- Carries a pair of drone rotors at the end of a hollow plastic arm; their cables run through it.
- Datum: the rotor axis is z, and x runs along the part, negative toward the arm.
- Rotor end: a round metal plug, 32.7 mm in diameter, reaches from the rotors to x = -84. A groove 20 mm wide along its +y side and another along its -y side let the cables past. It has an M4 thread along z at x = -68, open at both sides.
- Arm end: ribs between x = -102 and -186 will be cut to fit the part, inside a beam with a 49 mm bore.
- The arm's screw bosses pass through at x = -112 and -176: 9 mm in diameter from above, 6 mm from below, slightly tapered. Their axis is turned 6.7 degrees from z about x, its top toward -y, and leans 2.2 degrees toward the rotors.
- Load: 97 N of lift at the rotor axis.
- Rain. 200 a year.

Drawn 6061-T6 tube, 35 x 1, does nearly everything here. Its 33 mm bore leaves 0.15 mm round the plug for adhesive, and the cables have a smooth way through. It is sawn to 138 mm, from x = -52 to -190, so it holds 32 mm of the plug and passes the last rib by about 3 mm.

Strength isn't critical. The worst section is at x = -112, where the bosses take metal from top and bottom: 97 N x 112 mm / 640 mm³ = 17 MPa. A thinner wall would gain little and dent in handling.

The 4.5 mm holes at x = -68 let two M4 screws lock the plug. The boss holes are 9.7 mm above and 6.7 mm below, 0.7 mm over the bosses, for their taper and the bond. With the bosses through it, the tube can neither turn nor pull out.

Because these holes are turned and leaned, they are drilled in a jig. Anodising follows, against the rain.

CAD program (CadQuery, mm):

```python
"""Tip tube A."""

import math
import cadquery as cq

ROTOR_X, ROTOR_Y = 375, 430  # middle of each coaxial pair
LEAN = 5  # the rotor axes lean toward the middle
SWEEP = 9.5  # the beams' ends turn outward
DIHEDRAL = 10  # the arms rise from the body
CLEAR = {2.5: 2.9, 3: 3.4, 4: 4.5, 5: 5.5}  # clearance holes, ISO 273
TUBE_D, TUBE_WALL, TUBE_X = 35, 1, (-52, -190)  # outside diameter, wall, and x of the two ends
PLUG_SCREW = -68
TUBE_BOSSES = (-112, -176)
WELL_D = 6.4
WELL_WALL = 1.3
BOSS_D = 6


def tan(degrees):
    return math.tan(math.radians(degrees))


def tip_plane(fore, left):
    """The directions of a tip, with the origin left at zero."""
    up = cq.Vector(0, 0, 1) - cq.Vector(fore * ROTOR_X, left * ROTOR_Y, 0).normalized() * tan(LEAN)
    across = cq.Vector(-left * tan(SWEEP), fore, 0)
    return cq.Plane(origin=(0, 0, 0), xDir=across.cross(up), normal=up)


def boss_holes(hand):
    """Place, direction and size of the holes for the arm's bosses, which stand square to the arm."""
    arm_up = cq.Vector(0, -math.sin(math.radians(DIHEDRAL)), math.cos(math.radians(DIHEDRAL)))
    up = tip_plane(hand, 1).toLocalCoords(arm_up)
    return [((x, 0, 0), up * side, d + 0.7) for x in TUBE_BOSSES for side, d in ((1, WELL_D + 2 * WELL_WALL), (-1, BOSS_D))]


hand = 1

tube = (
    cq.Workplane("YZ", origin=(TUBE_X[0], 0, 0))
    .circle(TUBE_D / 2)
    .circle(TUBE_D / 2 - TUBE_WALL)
    .extrude(TUBE_X[1] - TUBE_X[0])
)

# the plug's screws
tube = tube.cut(
    cq.Workplane("XY", origin=(PLUG_SCREW, 0, 0)).circle(CLEAR[4] / 2).extrude(TUBE_D, both=True)
)

for place, direction, d in boss_holes(hand):
    plane = cq.Plane(origin=place, normal=direction)
    tube = tube.cut(cq.Workplane(plane).circle(d / 2).extrude(TUBE_D))

result = tube
```
